- Job: on the outer side of a stair-climbing track frame, tie a level beam to a sloped beam and hold the outer ends of two cross pins. Both beams are stainless steel.
- Datum: the upper pin's axis.
- Upper pin: its head is 20 mm across and ends in this part, without standing out. It brings up to 1.6 kN in any direction in the part's plane.
- Lower axle: 12 mm, 25 behind and 107 below; up to 1 kN upward.
- Both pins also sit in a plate 50 mm further in, the upper one in a 16 mm hole and the lower in a 10 mm hole, and must line up with it.
- Level beam: flat outer side from 89 to 129 below, starting 7 ahead.
- Sloped beam: rises rearward at 39 degrees; its outer side lies 96 to 121 from the datum, square to the slope. Its lower end is 14 ahead of the datum, measured along the slope.
- Stair edges reach up to 147 below the datum, and to 139 from it square to the slope. Both come up to 3 nearer as the guides wear on which the track's belt slides.
- Rain and grit. 1,200 a year.

Two flat beam sides in one plane call for a flat plate. I laser-cut it from 4 mm stainless steel 304, which welds to the beams and needs no paint.

The outline is a triangle with its apex round the upper pin. A 25 mm radius there leaves 15 mm of plate round the 20 mm hole. The pin's 1.6 kN on 20 × 4 mm is 20 MPa.

The foot runs to 42 ahead of the datum, so it overlaps the level beam by 35 mm for the welds. Round the lower axle the edge has a radius of 37 mm. That keeps it 3 mm clear of stair edges under both beams while the belt's guides are new. Once these have worn by 3 mm, the edges touch the plate, so the guides must be changed before that.

Welding moves the plate, so finished holes would no longer line up with the inner plate. The holes in both plates are cut 1 mm small and reamed from outside after welding, with a stepped reamer for each pin: 16 and 20 mm for the upper, 10 and 12 mm for the lower. Its thin end sizes the inner hole, then guides the thick end through this plate. A plain 20 or 12 mm reamer through both would leave the pin loose in the inner plate.

The model, in build123d:

```python
"""Gusset, drawn from the side: X runs forward and Y up (called z below).

The brief's datum, the upper pin's axis, is HINGE, at (-55, 157); KNEE is the lower axle.
The track's lugged belt runs under both beams and round a sprocket at DRIVE; its sizes place the knee and the lower edges.
The holes are drawn as reamed.
"""

import math
from build123d import *

PLATE = 4  # thickness
DRIVE, SLOPE = (-248, 201), 39  # sprocket axis; from it u runs down the sloped run and n up, square to that
HINGE, APEX_R, GUSSET_X, GUSSET_Z = (-55, 157), 25, -13, 50
BELT_PITCH = 20
BELT_BACK, BELT_LAND, TOOTH_R = 4, 1.5, 5  # outside and inside the cords
LUG_H = 10
SPROCKET_TEETH = 15
PITCH_R = SPROCKET_TEETH * BELT_PITCH / math.tau
KNEE_R = 29.5
RUN_Z = LUG_H + BELT_BACK + BELT_LAND + TOOTH_R  # tooth tips of the lower run
RUN_N = -PITCH_R - BELT_BACK - LUG_H  # lug tips of the sloped run
GUIDE_Z = 13
AXLE_D = 12
PIN_HEAD = 20


def polar(centre, r, angle):
    return centre[0] + r * math.cos(math.radians(angle)), centre[1] + r * math.sin(math.radians(angle))


def on_slope(u, n):
    """x and z of a place given along and across the sloped run."""
    return polar(polar(DRIVE, u, -SLOPE), n, 90 - SLOPE)


def spans(circles):
    """A string drawn anticlockwise round (x, y, r) circles, r negative where it bends the other way.
    For each circle: where it arrives, how far it turns there, where it leaves, and its heading then."""
    headings = []
    for (x0, y0, r0), (x1, y1, r1) in zip(circles, [*circles[1:], circles[0]]):
        lean = max(-1, min(1, (r0 - r1) / math.hypot(x1 - x0, y1 - y0)))
        headings.append(math.degrees(math.atan2(y1 - y0, x1 - x0) + math.asin(lean)))
    turns = [(b - a) % 360 if r >= 0 else -((a - b) % 360) for (_, _, r), a, b in zip(circles, [headings[-1], *headings], headings)]
    return [(polar(c, c[2], h - t - 90), t, polar(c, c[2], h - 90), h) for c, t, h in zip(circles, turns, headings)]


def around(circles, grow=0):
    """The face inside that string; a circle of radius 0 is a sharp corner."""
    circles = [(x, y, r + grow) for x, y, r in circles]
    path, edges = spans(circles), []
    for c, (arrive, turn, leave, heading), (following, *_) in zip(circles, path, [*path[1:], path[0]]):
        if c[2]:
            edges.append(Edge.make_three_point_arc(arrive, polar(c, c[2], heading - turn / 2 - 90), leave))
        if math.dist(leave, following) > 1e-4:
            edges.append(Edge.make_line(leave, following))
    return Face(Wire(edges))


KNEE_Z = RUN_Z + KNEE_R
KNEE = (DRIVE[0] + (RUN_N + KNEE_Z - (KNEE_Z - DRIVE[1]) * math.cos(math.radians(SLOPE))) / math.sin(math.radians(SLOPE)), KNEE_Z)
HINGE_U = (HINGE[0] - DRIVE[0]) * math.cos(math.radians(SLOPE)) - (HINGE[1] - DRIVE[1]) * math.sin(math.radians(SLOPE))


def gusset_outline(*rear):
    """Round the hinge and the knee; rear: the corners (u, n) of its upper end."""
    return around([(GUSSET_X, GUIDE_Z, 0), (GUSSET_X, GUSSET_Z, 0), (*HINGE, APEX_R), *[(*on_slope(u, n), 0) for u, n in rear], (*KNEE, KNEE_Z - GUIDE_Z)])


with BuildPart() as part:
    extrude(gusset_outline((HINGE_U - APEX_R, RUN_N + GUIDE_Z)), amount=PLATE)
    with Locations(HINGE):
        Hole(PIN_HEAD / 2)
    with Locations(KNEE):
        Hole(AXLE_D / 2)

result = part.part
```
